- Joins an air cylinder's piston to the plate that carries the tool. 5,000 a year.
- Datum: the piston's end, z toward the plate.
- Piston: pilot 16 mm wide, 2 mm deep; an M8 screw reaches 11.6 mm in. No air may pass along the rod.
- Plate: pilot 15 mm wide, its floor at z = 40.7, its underside at 38.7; an M8 screw reaches 12 mm in.
- Front cap, retracted: bush of 16.02 mm bore from z = 13.2 to 23.2, seal up to z = 31, outer face at 31.2. The rod moves out by 10 mm.
- The soft seal is already in the cap when the cap slides over the rod.
- Each screw is tightened to 16 N m, and the rod must be held meanwhile. For the plate's screw, only the gap between cap and plate gives access.
- Load: 3.1 kN of thrust, about 7 kN of impact.

The rod runs in a seal and a lined bush, in air that may be damp, so it is stainless 303, which turns and taps easily. Centreless grinding brings it to 15.97 mm, for 0.05 mm of play in the bush.

Spanner flats of 13 mm hold it against the screws. Cut straight into the shank, their sharp edges would scrape the seal at assembly, so they lie on a neck of 15 mm, with a 30° ramp up to full size. The ground length ends at z = 32.5, beyond the seal even when retracted. The flats are 7 mm long: 2 mm disappear in the plate's pilot and 5 mm are left for a thin spanner.

Both M8 threads are blind and 14.5 mm deep, so no air leaks through the core. At the weakest section, flats outside and thread inside, about 116 mm² remain: 7,000 / 116 = 60 MPa.

The model, in OpenSCAD:

```openscad
// Piston rod. The piston's end lies on z = 0. The two threads are blind, so no air passes along the rod.

$fn = 96;
eps = 0.01;

STROKE = 10;
CAP_T = 14.5;
BARREL_L = 31;
BODY_L = 2 * CAP_T + BARREL_L;
EDGE = 0.3;  // broken edges
RAMP = 1;  // lead-in where a seal slides on; it rises further than a lip stands proud
RAMP_ANGLE = 30;
DRILL_POINT = 140;
SPIGOT_L = 3.5;
CAP_L = CAP_T + SPIGOT_L;
BUFFER_PROUD = 1.2;
PISTON_T = BARREL_L - 2 * (SPIGOT_L + BUFFER_PROUD) - STROKE;
YOKE_GAP = 7.5;  // opens to 17.5 and can trap a finger: the machine that the cylinder is built into guards it
PILOT = 2;  // depth to which the rods enter yoke and piston
ROD_D = 16;
RUN = 0.03;
ROD_AF = 13;  // spanner flats
ROD_FLAT_L = 7;
NECK_D = 15;  // the flats lie on a neck, so that their edges pass under the rod seal's lip
NECK_L = ROD_FLAT_L + EDGE;
ROD_THREAD_D = 8;
ROD_THREAD_L = 14.5;
ROD_DRILL_L = 17;
TAP_DRILL = 6.8;
PISTON_Z = CAP_L + BUFFER_PROUD;
ROD_Z = PISTON_Z + PISTON_T - PILOT;
YOKE_Z = BODY_L + YOKE_GAP;
ROD_L = YOKE_Z + PILOT - ROD_Z;
RAMP_RISE = RAMP * tan(RAMP_ANGLE);
SHANK_L = ROD_L - NECK_L - (ROD_D - NECK_D) / 2 * RAMP / RAMP_RISE;  // the piston rod's ground length, up to the ramp

// Length of the point of a drill of diameter d.
function point_length(d) = d / 2 / tan(DRILL_POINT / 2);

// The room of a threaded hole that runs down from z = 0, with a chamfered mouth;
// the core drill goes on to its point below the depth "deep".
module hole(d, depth, lead, core, deep) {
    r = d / 2;
    rotate_extrude()
        polygon([
            [0, eps],
            [r + lead + eps, eps],
            [r, -lead],
            [r, -depth],
            [core / 2, -depth],
            [core / 2, -deep],
            [0, -deep - point_length(core)]
        ]);
}

module rod_thread() {
    hole(ROD_THREAD_D, ROD_THREAD_L, EDGE, TAP_DRILL, ROD_DRILL_L);
}

module rod() {
    r = (ROD_D - RUN) / 2;
    neck = (NECK_D - RUN) / 2;
    difference() {
        rotate_extrude()
            polygon([
                [0, 0],
                [r - EDGE, 0],
                [r, EDGE],
                [r, SHANK_L],
                [neck, ROD_L - NECK_L],
                [neck, ROD_L - EDGE],
                [neck - EDGE, ROD_L],
                [0, ROD_L]
            ]);

        // threads at both ends
        rotate([180, 0, 0]) rod_thread();
        translate([0, 0, ROD_L]) rod_thread();

        // spanner flats
        for (side = [-1, 1])
            translate([side * (ROD_AF + ROD_D) / 2, 0, ROD_L - ROD_FLAT_L])
                translate([-ROD_D / 2, -ROD_D / 2, 0])
                    cube([ROD_D, ROD_D, ROD_FLAT_L + eps]);
    }
}

rod();
```
